- Closes the lower end of a servo, holds its circuit board and lets the lead out.
- Datum: joint with the metal case above, 40.5 x 20 mm. That case has a recess 1 mm deep, 1.25 mm inside its outline, corners R1.3.
- Board: 33 x 15.4 x 1 mm, underside 3.8 mm below the joint, corners cut away round the screws.
- Lead: a rubber grommet about 5.4 mm wide in the middle of one end, cores 2.1 mm below the joint.
- Screws: four of 1.8 mm on 34.7 x 14.2 mm, heads 4.8 mm across and 1.6 mm high, seated 4.8 mm below the joint, 150 N each. Each has a sealing ring of 1.8 x 0.5 mm.
- A joint ring of 0.6 mm cord is fitted to this cover.
- The tip of a bracket's screw stands 8 mm below the joint.
- Puddles and splashes; 20,000 a year.

Everything here is a seat or a seal in a shallow box, which one moulding in PA6-GF30 gives. It is 6.5 mm deep, so it stays 1.5 mm clear of the bracket's screw, and it parts at the joint face.

A rim 0.9 mm high centres the cover in the metal case. The joint ring is stretched round it and lies in a groove 0.8 mm wide and 0.43 mm deep, which squeezes it by 28 %. A flat land 0.5 mm wide outside the groove closes hard, so the screws cannot crush the ring further.

Corner notches take the screw heads, which end 0.1 mm inside the underside. Under each head a 3 mm pocket holds the small ring, and the rest of the washer face presses with 150 / 11 = 14 MPa.

Ledges in the corners carry the board 1.5 mm above a 1.2 mm floor. The grommet's notch is open at the top, so the lead drops in with its grommet already on. Draft is 1 degree on the outer walls, the hollow and the screw posts, and 2 degrees on the sides of the grommet's notch. The screw holes and the steps, which are at most 1.7 mm high, have none.

CAD program (CadQuery, mm):

```python
"""Bottom cover. Its underside lies on z = 0 and the joint with the metal case at z = 6.5."""

import math
import cadquery as cq

CASE_L, CASE_W, CASE_R = 40.5, 20, 1.5
CASE_X = -10  # middle of the case
CASE_END = CASE_X + CASE_L / 2
COVER_TOP = 6.5
DRAFT = 1
SEAT_R = 1.3
SPIGOT_INSET, SPIGOT_WALL, SPIGOT_H = 1.3, 0.8, 0.9  # the rim that enters the metal case
RING_LAND = 0.5
RING_DEPTH = 0.43
RING_GROOVE_R = SEAT_R + SPIGOT_INSET - RING_LAND
SCREW_INSET = 2.9
CORNERS = [(i, j) for i in (1, -1) for j in (1, -1)]
CASE_SCREWS = [(CASE_X + i * (CASE_L / 2 - SCREW_INSET), j * (CASE_W / 2 - SCREW_INSET)) for i, j in CORNERS]
CASE_SCREW_HOLE = 2
CORNER_R = 1.8  # screw posts in the corners
FLOOR_T, COVER_EDGE_R = 1.2, 0.8
HEAD_SEAT_Z, HEAD_SEAT_R = 1.7, 2.5  # corner notches for the screw heads
SCREW_SEAL_SEAT_D, SCREW_SEAL_SEAT_H = 3, 0.4
LEDGE_R = 3.5  # corner ledges under the board
NOTCH_W, NOTCH_Z = 5.4, 2.8  # for the grommet
BOARD_Z = 2.7


def case_outline(z, inset=0, radius=CASE_R):
    outline = cq.Sketch().rect(CASE_L - 2 * inset, CASE_W - 2 * inset).vertices().fillet(radius)
    return cq.Workplane("XY", origin=(CASE_X, 0, z)).placeSketch(outline)


def corner_outlines(z, radius):
    """Four squares that fill the corners of the case and are rounded about its screws."""
    side = 8
    out = side / 2 - radius
    square = cq.Sketch().rect(side, side).vertices().fillet(radius)
    squares = [
        square.moved(cq.Location(cq.Vector(x + math.copysign(out, x), y + math.copysign(out, y), 0)))
        for x, y in CASE_SCREWS
    ]
    return cq.Workplane("XY", origin=(0, 0, z)).placeSketch(*squares)


def ring_groove(z):
    """The groove of a case seal, under the joint face at z."""
    return (
        case_outline(z, RING_LAND, RING_GROOVE_R)
        .extrude(-RING_DEPTH)
        .cut(case_outline(z, SPIGOT_INSET, SEAT_R).extrude(-RING_DEPTH))
    )


def cover_room():
    """The hollow of the bottom cover"""
    rim_top = COVER_TOP + SPIGOT_H
    return (
        case_outline(rim_top, SPIGOT_INSET + SPIGOT_WALL, 1)
        .extrude(FLOOR_T - rim_top, taper=DRAFT)
        .cut(corner_outlines(rim_top, CORNER_R).extrude(FLOOR_T - rim_top, taper=-DRAFT))
        .cut(corner_outlines(FLOOR_T, LEDGE_R).extrude(BOARD_Z - FLOOR_T))
    )


def notch(x, length):
    height = COVER_TOP + SPIGOT_H - NOTCH_Z
    top = (NOTCH_W + 0.3) / 2
    bottom = top - height * math.tan(math.radians(90 - 88))
    return (
        cq.Workplane("YZ", origin=(x, 0, NOTCH_Z))
        .polyline([(-bottom, 0), (bottom, 0), (top, height), (-top, height)])
        .close()
        .extrude(length)
    )


screw_seal_seats = (
    cq.Workplane("XY", origin=(0, 0, HEAD_SEAT_Z))
    .pushPoints(CASE_SCREWS)
    .circle(SCREW_SEAL_SEAT_D / 2)
    .extrude(SCREW_SEAL_SEAT_H)
)
screw_holes = (
    cq.Workplane("XY")
    .pushPoints(CASE_SCREWS)
    .circle(CASE_SCREW_HOLE / 2)
    .extrude(COVER_TOP + SPIGOT_H + 1)
)

cover = (
    case_outline(COVER_TOP)
    .extrude(-COVER_TOP, taper=DRAFT)
    .faces("<Z")
    .edges()
    .fillet(COVER_EDGE_R)
    .union(case_outline(COVER_TOP, SPIGOT_INSET, SEAT_R).extrude(SPIGOT_H))
    .faces(">Z")
    .edges()
    .chamfer(0.3)
    .cut(ring_groove(COVER_TOP))
    .cut(cover_room())
    .cut(corner_outlines(0, HEAD_SEAT_R).extrude(HEAD_SEAT_Z))
    .cut(screw_seal_seats)
    .cut(screw_holes)
    .cut(notch(CASE_END - 3, 4))
)

result = cover
```
